This part holds a 20 kV DC conductor inside an earthed metal sleeve, with vacuum at one end and a cable plug at the other. Distances run from its vacuum tip toward the air. A live cap, 7.8 mm across, is brazed on the tip, with a 3.5 mm pilot reaching 0.8 mm in; a 2.4 mm rod runs through to 32.1. The sleeve's 12.2 mm bore runs from 27.6 to a 45 degree ledge at 31.75, then continues at 11.8 mm to 57.8. The plug's PTFE nose, 5.4 mm on a 2.8 mm core, enters at 88.1 and reaches 27.1; its earthed shield, 13 mm inside, surrounds the part from 62.1 on. Shielded impedance: 45 to 55 ohms. Surface paths must reach 35 mm in vacuum, where metal may deposit, and 45 mm in air. The finished terminal passes an 18.3 mm port and bakes at 300 °C. 600 a year.

Alumina insulates, seals and bears the bake in one piece. It is pressed isostatically on a stepped mandrel, turned green and fired. Firing size strays by about 1 %, so only the two braze seats are ground.

The 6 mm well gives the nose 0.3 mm a side and ends 1 mm beyond it, with an R1 corner. A 10 mm funnel guides the nose in. The metallised 11.3 mm shank leaves a 2.65 mm wall: 20 / 2.65 = 7.5 kV/mm on average, and about 49 ohms.

The 12.1 mm seat ends in a 45 degree cone that centres on the sleeve's ledge. Four ribs, 14 mm across at 6 mm pitch, stretch the vacuum path to about 43 mm and break up deposits. In air the rod's end lies 53.9 mm from the rim.

At the tip, a 3.6 mm pocket centres the cap. The 2.8 mm passage clears the rod by 0.2 mm a side.

The part in FreeCAD (millimetres):

```python
"""Insulator. Origin: the tip face that carries the cap.

z runs toward the vacuum, so the brief's distances are -z here. Levels (_Z) count
from the vacuum flange's sealing face instead, which lies 42.1 on the air side of the tip.
"""

import FreeCAD as App
import Part
from FreeCAD import Vector

MOUTH_Z = -46
BRAZE_PLAY = 0.1  # on the diameter, for silver-copper filler between pieces that grow alike
EDGE = 0.2
PLUG_NOSE_D, PLUG_NOSE_L = 5.4, 61  # insulating nose with the socket in its end
PLUG_GRIP = 5  # socket on pin: the two are 21 apart when the shield makes or breaks
PLUG_ROOM = 1  # ahead of nose and shield when the bayonet is locked
CONTACT_Z = MOUTH_Z + PLUG_NOSE_L - PLUG_GRIP  # air end, free in the insulator's well
CAP_Z = 42.1
PILOT_D = 3.5
CORE_D, NOSE_L = 10, 0.8
RIBS, RIB_D, RIB_W, RIB_PITCH, RIB_EDGE = 4, 14, 3, 6, 0.3
CORE_L = NOSE_L + RIBS * RIB_PITCH
SEAT_D = 12.1
SEAT_L = 7  # ends in a 45 degree cone that leads it into the sleeve and centres it there
SHANK_D, INSULATOR_L = 11.3, 86  # as fired; metallised, so that the air round it lies between earths
CONE_L = (SEAT_D - SHANK_D) / 2
WELL_D, WELL_R = PLUG_NOSE_D + 0.6, 1  # as fired, with play for size and camber
WELL_L = CONTACT_Z + PLUG_GRIP + PLUG_ROOM - (CAP_Z - INSULATOR_L)
FUNNEL_D, FUNNEL_L = 10, 4  # guides the plug's nose into the well
PASSAGE_D = 2.8  # guides the rod; metallised and joined to the cap, so that the air in it bears no voltage
POCKET_D, POCKET_L = PILOT_D + BRAZE_PLAY, 1.2  # takes the cap's pilot


def rims(piece, diameter):
    """The round edges of one diameter, from the air side to the vacuum side."""
    circles = [edge for edge in piece.Edges if isinstance(edge.Curve, Part.Circle)]
    circles = [edge for edge in circles if abs(2 * edge.Curve.Radius - diameter) < 0.001]
    return sorted(circles, key=lambda edge: edge.Curve.Center.z)


core = Part.makeCylinder(CORE_D / 2, CORE_L, Vector(0, 0, -CORE_L))
ribs = [
    Part.makeCylinder(RIB_D / 2, RIB_W, Vector(0, 0, -NOSE_L - rib * RIB_PITCH - RIB_W))
    for rib in range(RIBS)
]
seat = Part.makeCylinder(SEAT_D / 2, SEAT_L, Vector(0, 0, -CORE_L - SEAT_L))
cone = Part.makeCone(SHANK_D / 2, SEAT_D / 2, CONE_L, Vector(0, 0, -CORE_L - SEAT_L - CONE_L))
shank = Part.makeCylinder(
    SHANK_D / 2, INSULATOR_L - CORE_L - SEAT_L - CONE_L, Vector(0, 0, -INSULATOR_L)
)
insulator = core.multiFuse(ribs + [seat, cone, shank]).removeSplitter()
insulator = insulator.makeFillet(RIB_EDGE, rims(insulator, CORE_D)[:2 * RIBS])  # both roots of the groove on each rib's air side
insulator = insulator.makeChamfer(RIB_EDGE, rims(insulator, RIB_D) + [rims(insulator, SEAT_D)[-1]])

passage = Part.makeCylinder(PASSAGE_D / 2, INSULATOR_L, Vector(0, 0, -INSULATOR_L))
pocket = Part.makeCylinder(POCKET_D / 2, POCKET_L, Vector(0, 0, -POCKET_L))
well = Part.makeCylinder(WELL_D / 2, WELL_L - FUNNEL_L, Vector(0, 0, -INSULATOR_L + FUNNEL_L))
funnel = Part.makeCone(FUNNEL_D / 2, WELL_D / 2, FUNNEL_L, Vector(0, 0, -INSULATOR_L))
bore = passage.multiFuse([pocket, well, funnel]).removeSplitter()
insulator = insulator.cut(bore).removeSplitter()

insulator = insulator.makeFillet(WELL_R, [rims(insulator, WELL_D)[-1]])
insulator = insulator.makeChamfer(EDGE, [rims(insulator, SHANK_D)[0], rims(insulator, CORE_D)[-1]])
insulator = insulator.makeChamfer(EDGE, [rims(insulator, PASSAGE_D)[0], rims(insulator, POCKET_D)[-1]])

result = insulator
Part.show(result)
```
